This part takes 400 W from a 75 x 72 mm processor into water-glycol at 1 l/min and 5 bar, its contact face at most 15 K above the inlet. 20,000 a year; 500 g at most.

Datum: centre of the top face, z = 0.
- A housing seals on the top face, between 72 x 61.6 and 77.2 x 66.8 mm. Its ports dip at y = ±8.25: 5 mm wide to z = -0.7 from |x| = 41.7, 7 mm wide to z = -1.2 from |x| = 43.5, and 12 mm wide to z = -1.7 from |x| = 48.2.
- A rubber cap lies at z = 2, 52 mm long in y, with 56.4 mm between its skirts. Coolant enters at y = 0 and leaves at both y ends.
- M3 countersunk screws from below meet 4.2 mm standoffs ending at z = -0.56: (±11, ±36.5), (±21, ±36.5), (-34.7, ±37), (30.5, ±37), (±44.5, 0), (±44.5, ±16.5).
- Sprung nuts at (0, ±42.3), (±51.7, ±25): 7 mm shank, 13 mm spring, 228 N each, 3.5 mm from spring seat to underside.
- The shipping tray's ledges carry the rim at z = -3.2. Its snap dimples, 8 mm wide, reach 1 mm over the top edge at (±56.5, ±10) and (±37.3, ±46.2).

Half-hard copper conducts well and stays flat under the springs. At 5 mm thick it costs about 1.8 K beneath the fins.

The 140 fins are skived from the plate itself, so no joint lies in the heat's way. They are 0.2 mm thick with 0.2 mm gaps, 2 mm high and 52 mm long, and run along y. Their sides give 28,900 mm², which holds the film to about 2 K. Nothing else rises above the fins' root, so the blade runs out freely.

Spring pockets 1.5 mm deep leave the 3.5 mm the nuts need. Ears of 6.5 mm radius give each spring a full seat where it overhangs the 113 x 92.4 mm outline. Recesses 1.9 mm deep clear the ports.

Counterbores 1.06 mm deep pilot the standoffs with 0.5 mm free below, so the housing seats on the copper. Below, the screw heads are sunk, and the rim is rebated to 3.2 mm for the tray.

CAD program (CadQuery, mm):

```python
"""Base. Copper plate with skived microchannels that run along y."""

import cadquery as cq

BASE_L, BASE_W, BASE_R = 113, 92.4, 3
BASE_T, RIM_T = 5, 3.2  # the rim is rebated from below where it lies in the tray
SIDE_REBATE, END_REBATE, REBATE_R = (12, 41.2), (51.5, 18.5), 6  # their inner corners
EAR_R = 6.5  # a full seat under each spring
SEAT_W, SEAT_DEPTH = 16, 1.5
RECESS_X, RECESS_W, RECESS_DEPTH, RECESS_R = 47.6, 30.6, 1.9, 2.5
LIP_X, LIP_GAP = 54.5, 24.5  # the recess narrows to two lips under the tray's end dimples
TROUGH_X, TROUGH_W = 44.4, 8  # under the port barrels
FIN_T, FIN_PITCH, FIN_H, FIN_L, FINS = 0.2, 0.4, 2, 52, 140
NUT_HOLE, SCREW_HOLE = 7.4, 3.2
SINK_D = 7.32
STUD_X, STUD_Y, MID_STUD_Y = 51.7, 25, 42.3
STUDS = [(0, -MID_STUD_Y), (0, MID_STUD_Y), (-STUD_X, -STUD_Y), (STUD_X, STUD_Y), (-STUD_X, STUD_Y), (STUD_X, -STUD_Y)]
BODY_H = 8.3
PLATE_T = 3.04
ROW_Y, KEY_Y, END_X = 36.5, 37, 44.5
PORT_PITCH = 16.5
SCREWS = ([(x, s * ROW_Y) for s in (-1, 1) for x in (-21, -11, 11, 21)]
          + [(x, s * KEY_Y) for s in (-1, 1) for x in (-34.7, 30.5)]
          + [(s * END_X, k * PORT_PITCH) for s in (-1, 1) for k in (-1, 0, 1)])
STANDOFF_PROUD = 0.1
STANDOFF_L, FOOT_D = 12, 4.5  # its foot pilots the base in a counterbore
FOOT_PLAY = 0.5  # under the foot: the screws seat the manifold on the base, so the groove alone sets the O-ring's squeeze
FOOT_DEPTH = STANDOFF_L - STANDOFF_PROUD - PLATE_T - BODY_H + FOOT_PLAY


def panel(xs, ys, zs, radius=0):
    """A block between two x, two y and two z, with round corners."""
    block = cq.Workplane("XY", origin=(xs[0], ys[0], zs[0])).box(
        xs[1] - xs[0], ys[1] - ys[0], zs[1] - zs[0], centered=False
    )
    return block.edges("|Z").fillet(radius) if radius else block


def base_plate():
    # each pair of opposite ears is the two ends of one long slot
    side_ears = (
        cq.Workplane("XY")
        .rarray(1, 2 * STUD_Y, 1, 2)
        .slot2D(2 * (STUD_X + EAR_R), 2 * EAR_R)
        .extrude(-BASE_T)
    )
    mid_ears = cq.Workplane("XY").slot2D(2 * (MID_STUD_Y + EAR_R), 2 * EAR_R, 90).extrude(-BASE_T)
    return (
        cq.Workplane("XY")
        .rect(BASE_L, BASE_W)
        .extrude(-BASE_T)
        .union(side_ears)
        .union(mid_ears)
        .edges("|Z")
        .fillet(BASE_R)
    )


def cut_spring_seats(body):
    return (
        body
        .rarray(2 * STUD_X + SEAT_W, 2 * STUD_Y, 2, 2)
        .slot2D(2 * SEAT_W, SEAT_W)
        .cutBlind(-SEAT_DEPTH)
        .rarray(1, 2 * MID_STUD_Y + SEAT_W, 1, 2)
        .slot2D(2 * SEAT_W, SEAT_W, 90)
        .cutBlind(-SEAT_DEPTH)
    )


def cut_port_recesses(body):
    zs = (-RECESS_DEPTH, 0)
    recess = panel((RECESS_X, LIP_X), (-RECESS_W / 2, RECESS_W / 2), zs, RECESS_R)
    mouth = panel((RECESS_X, BASE_L), (-LIP_GAP / 2, LIP_GAP / 2), zs)
    return (
        body
        .cut(recess.union(mouth).mirror("YZ", union=True))
        .rarray(2 * TROUGH_X + TROUGH_W, PORT_PITCH, 2, 2)
        .slot2D(2 * TROUGH_W, TROUGH_W)
        .cutBlind(-RECESS_DEPTH)
    )


def cut_rebates(body):
    zs = (-BASE_T, -RIM_T)
    side = panel((SIDE_REBATE[0], BASE_L), (SIDE_REBATE[1], BASE_W), zs, REBATE_R)
    end = panel((END_REBATE[0], BASE_L), (-END_REBATE[1], END_REBATE[1]), zs, REBATE_R)
    return (
        body
        .cut(side.mirror("YZ", union=True).mirror("XZ", union=True))
        .cut(end.mirror("YZ", union=True))
    )


base = cut_rebates(cut_port_recesses(cut_spring_seats(base_plate())))
base = base.pushPoints(STUDS).hole(NUT_HOLE)
base = base.pushPoints(SCREWS).hole(FOOT_D, FOOT_DEPTH)

# the screws enter from below; their pattern is symmetric in y
underside = cq.Workplane(cq.Plane(origin=(0, 0, -BASE_T), xDir=(1, 0, 0), normal=(0, 0, -1)))
base = base.copyWorkplane(underside).pushPoints(SCREWS).cskHole(SCREW_HOLE, SINK_D, 90)

fins = (
    cq.Workplane("XY")
    .rarray(FIN_PITCH, 1, FINS, 1)
    .rect(FIN_T, FIN_L)
    .extrude(FIN_H)
)

result = base.union(fins)
```
